This upright part hangs one gearmotor under the deck of a small toy car. Datum: the wheel axis, X forward, Y up.

- Deck: underside at Y 12.5, 3 mm thick, give or take 0.2; slot 3.3 wide from X -16.65 to 10.65.
- Key: same sheet, 10 mm wide, lies on the deck at X 2.5 and locks the part.
- Cross brace: upright 3 mm sheet at X -12.5, lowered in from above. It reaches down to Y -14, and its own slot straddles the part below Y 0.
- Gearbox on the outer face: spigot 5.5 across on the axis, two M2.5 bolts at X -7.6, Y ±8.75.
- Motor socket, 22.6 across, passes at X 20.5, Y 0.
- A rubber band pulls the gearbox up with 6 N.
- The wheel pushes up with 21 N, 32.5 mm outboard.
- The floor is at Y -33.5.
- 6,000 a year, used indoors; it must come apart again.

Every interface lies in one plane, so a laser-cut piece of 3 mm MDF does the job without a mould.

The body is 33 mm long and ends 14 mm below the axis, well clear of the floor. Its 27 mm tenon leaves a 3 mm shoulder at each end, and these bear under the deck and carry the wheel's upward push. Being 32.5 mm outboard, the push also swings the foot of the part outward, with 21 × 32.5 = 680 N mm. Shoulders on a 3 mm sheet can't hold that: the deck's slot holds the tenon, and the brace, whose own slot grips the part below the axis, holds the foot.

Deck and key together measure 5.6 to 6.4 mm. The key's window therefore ends 6.5 mm above the shoulders, and the band takes up the slack. The tab goes on 3.5 mm above the window, so that the key has something to hold.

The part's slot for the brace is 3.3 mm wide and open at the top, from the axis upward, which leaves the lower half whole for the other half of the joint. A 5.8 mm hole locates the spigot. The front edge is cut away on an 11.8 mm radius, 0.5 clear of the motor's socket.

The model, in CadQuery:

```python
"""Motor bracket. X forward and Y up from the axle."""

import cadquery as cq

SIDES = (-1, 1)  # left, right
SHEET, SHEET_SCATTER = 3, 0.2  # MDF comes that much thicker or thinner
PLAY = 0.3  # of a tab in its slot
SLOT = SHEET + PLAY
M25_HOLE = 2.9
AXLE_Z = 33.5
UNDER_Z = 46  # underside of the plate: a rubber band passes between it and the gearbox
DECK_Z = UNDER_Z + SHEET
TENON_REAR, TENON_FRONT, TENON_UP = -16.5, 10.5, 7
SHOULDER = 3  # bears under the plate
MOUNT_DROP = 14  # below the axle
BRACE_Y = -12.5
KEY_Y = 2.5
KEY_NECK_W = 10  # in the bracket's window
KEY_WINDOW_TOP = 2 * (SHEET + SHEET_SCATTER) + 0.1  # over the bracket's shoulders: plate and key fit at their thickest
BOLTS = [(-7.6, s * 8.75) for s in SIDES]
SPIGOT_D = 5.5
MODULE = 0.5
STAGES = [(10, 30), (14, 28), (12, 30), (10, 32)]
IDLER_X = MODULE * sum(STAGES[3]) / 2
MOTOR_X = IDLER_X + MODULE * sum(STAGES[0]) / 2
SOCKET_D = 22.6

under, deck = UNDER_Z - AXLE_Z, DECK_Z - AXLE_Z

plate = (
    cq.Workplane("XY", origin=(TENON_REAR - SHOULDER, -MOUNT_DROP, 0))
    .box(TENON_FRONT - TENON_REAR + 2 * SHOULDER, MOUNT_DROP + under, SHEET, centered=False)
    .edges("|Z and <Y")
    .fillet(2)
)
tenon = (
    cq.Workplane("XY", origin=(BRACE_Y, under, 0))
    .box(TENON_FRONT - BRACE_Y, SHEET + TENON_UP, SHEET, centered=False)
    .edges("|Z and >Y")
    .chamfer(0.5)
)
rear_tenon = (  # behind the brace it ends flush with it
    cq.Workplane("XY", origin=(TENON_REAR, under, 0))
    .box(TENON_FRONT - TENON_REAR, 2 * SHEET, SHEET, centered=False)
    .edges("|Z and >Y and <X")
    .chamfer(0.5)
)

key_window_h = KEY_WINDOW_TOP - SHEET + PLAY
bracket = (
    plate.union(tenon)
    .union(rear_tenon)
    .copyWorkplane(cq.Workplane("XY"))
    .moveTo(KEY_Y, under + KEY_WINDOW_TOP - key_window_h / 2)
    .rect(KEY_NECK_W + PLAY, key_window_h)
    .cutBlind(SHEET)
    # halving joint with the brace
    .moveTo(BRACE_Y, (deck + TENON_UP) / 2)
    .rect(SLOT, deck + TENON_UP)
    .cutBlind(SHEET)
    # clears the motor's socket
    .moveTo(MOTOR_X, 0)
    .circle(SOCKET_D / 2 + 0.5)
    .cutBlind(SHEET)
    .pushPoints(BOLTS)
    .circle(M25_HOLE / 2)
    .cutBlind(SHEET)
    .moveTo(0, 0)
    .circle((SPIGOT_D + PLAY) / 2)
    .cutBlind(SHEET)
)

result = bracket
```
